- One front quarter of the roof of a drone's cage. It keeps pipes and ceilings off the aircraft.
- Plan coordinates from the aircraft's middle: x outward, y forward. The roof falls by 13° outward and 15.5° forward.
- It meets the side panel at x = 177, with clamps at y = 9.5 and 110, and the front panel at y = 154, with clamps at x = 102 and 124.
- Each clamp takes a 2 mm plate whose edge is 3.5 mm from the meeting line. It needs a 3 mm hole for a cable tie 9.25 mm from the line, and a 3.6 mm notch for its key 2.8 mm from the line, 2.5 mm aside toward the edge's other clamp.
- Upside down, the aircraft may rest with its whole weight, 22 N, on the innermost point.
- It is changed on site. 200 a year, left and right.

The clamps set the plate at 2 mm, and G10 at that thickness bends and comes back. The truss is routed flat; the clamps give it both slopes. Turned over, the same piece fits the other side.

Webs of 4 mm follow the two clamped edges and join them across the corner. From their far ends two more run inward and meet at a hub at (103, 66), and a third joins the hub to the front end of the side edge. This guards the quarter with two large openings and little weight.

If the hub carries 22 N, each of its three webs takes about 7.3 N over some 87 mm: 640 N mm. With Z = 4 × 2² / 6 = 2.67 mm³ that is 240 MPa of the laminate's 340. Webs of 3 mm would reach 320.

Gussets in the corners hold the tie holes. Inside corners are rounded by 2 mm, which suits the cutter and avoids starting a crack.

CAD program (CadQuery, mm):

```python
"""Roof truss, drawn flat; z = 0 is the middle of its thickness.
The origin is the point x = 177, y = 0 of the aircraft's plan. Here x runs forward along the side panel, and y inward up the roof."""

import math
import cadquery as cq

MID_Z = 98.4
SIDE_X, END_Y = 177, 154  # where roof and floor meet the side panels, and the cheeks and rear panel
PEAK = 136.5  # the four roof planes meet this far above the middle, the floor planes below it
SLOPE_X, SLOPE_Y = math.tan(math.radians(13)), math.tan(math.radians(15.5))
CAGE_T = 2  # roof and floor
TRUSS_WEB = 4
EDGE_GAP = 3.5  # from the line where two plates would meet to their edges
POST_X, POST_Y = 124, 110
RIDGE_CLAMP, RIDGE_NODE = 9.5, 8  # from the ridge
ROOF_X, ROOF_TIP = 101, (103, 66)
CORNER_OVER = 3  # roof and floor reach past the posts
KEY_NOTCH = 3.6
KEY_AT = 2.8
KEY_ASIDE = 2.5
HUB_HOLE = 2.5
TIE_HOLE = 3
TIE_AT = 9.25


def pairs(points):
    return zip(points, points[1:] + points[:1])


def anticlockwise(points):
    return points if sum(a[0] * b[1] - b[0] * a[1] for a, b in pairs(points)) > 0 else points[::-1]


def web_frame(corners, inset, r, gussets=()):
    """The convex cell between web centre lines, set in by inset, with a gusset left at each tie hole in a corner."""
    cell = [cq.Vector(*p) for p in anticlockwise(corners)]
    middle = sum(cell, cq.Vector()) * (1 / len(cell))
    limits = [(a, cq.Vector(a.y - b.y, b.x - a.x).normalized(), inset) for a, b in pairs(cell)]
    for hole in [cq.Vector(*p) for p in gussets]:
        corner = min(cell, key=lambda p: (p - hole).Length)
        if (corner - hole).Length < 1.5 * TIE_AT:
            limits.append((hole, (middle - corner).normalized(), TIE_HOLE + 0.2))
    for point, inward, margin in limits:
        kept = []
        for a, b in pairs(cell):
            da, db = ((p - point).dot(inward) - margin - r for p in (a, b))
            kept += [a] * (da > -1e-6) + ([a + (b - a) * (da / (da - db))] if da * db < -1e-9 else [])
        cell = kept
    outline = cq.Workplane("XY").polyline([(p.x, p.y) for p in cell]).close().offset2D(r, "arc")
    return outline.extrude(CAGE_T / 2, both=True)


def rim(corners, web):
    """The outline round a convex ring of webs."""
    return web_frame(corners, -web / 2, web / 2)


def discs(places, d):
    return cq.Workplane("XY").pushPoints(places).circle(d / 2).extrude(CAGE_T / 2, both=True)


def step(point, angle, length):
    return point[0] + length * math.cos(math.radians(angle)), point[1] + length * math.sin(math.radians(angle))


def rise(x, y):
    """Height of the roof above the cage's middle, and depth of the floor below it."""
    return PEAK - SLOPE_X * abs(x) - SLOPE_Y * abs(y)


def roof_plane(side, end, level):
    along = cq.Vector(0, end, -level * SLOPE_Y)
    normal = along.cross(cq.Vector(-side, 0, level * SLOPE_X))
    return cq.Plane((side * SIDE_X, 0, MID_Z + level * rise(SIDE_X, 0)), along, normal)


def in_roof(x, y):
    p = roof_plane(1, 1, 1).toLocalCoords(cq.Vector(x, y, MID_Z + rise(x, y)))
    return p.x, p.y


ROOF_STRETCH = math.hypot(1, SLOPE_X, SLOPE_Y)
inner_clamp = ROOF_X + 1
web = TRUSS_WEB

edge_x = SIDE_X - (EDGE_GAP + web / 2) * math.hypot(1, SLOPE_Y) / ROOF_STRETCH
edge_y = END_Y - (EDGE_GAP + web / 2) * math.hypot(1, SLOPE_X) / ROOF_STRETCH
ridge = [in_roof(edge_x - 5, RIDGE_NODE), in_roof(edge_x, RIDGE_NODE)]
side, end = in_roof(edge_x, POST_Y + CORNER_OVER), in_roof(POST_X + CORNER_OVER, edge_y)
inner = in_roof(ROOF_X, edge_y)
hub = in_roof(*ROOF_TIP)
cells = [[hub, *ridge, side], [hub, side, end, inner]]
inward = math.degrees(math.atan2(inner[1] - end[1], inner[0] - end[0])) + 90
clamps = [
    (in_roof(SIDE_X, RIDGE_CLAMP), 90, -1),
    (in_roof(SIDE_X, POST_Y), 90, 1),
    (in_roof(POST_X, END_Y), inward, -1),
    (in_roof(inner_clamp, END_Y), inward, 1),
]
ties = [step(at, way, TIE_AT) for at, way, _ in clamps]
to_edge = math.degrees(math.atan2((side[1] + end[1]) / 2 - hub[1], (side[0] + end[0]) / 2 - hub[0]))
eye = step(hub, to_edge, 1.5)
notches = [step(step(at, way, KEY_AT), way + 90 * hand, KEY_ASIDE) for at, way, hand in clamps]

truss = rim([*ridge, side, end, inner, hub], web)
for cell in cells:
    truss = truss.cut(web_frame(cell, web / 2, 2, ties + [eye]))
truss = (
    truss.cut(discs(ties, TIE_HOLE))
    .cut(discs([eye], HUB_HOLE))
    .cut(discs(notches, KEY_NOTCH))
)

result = truss
```
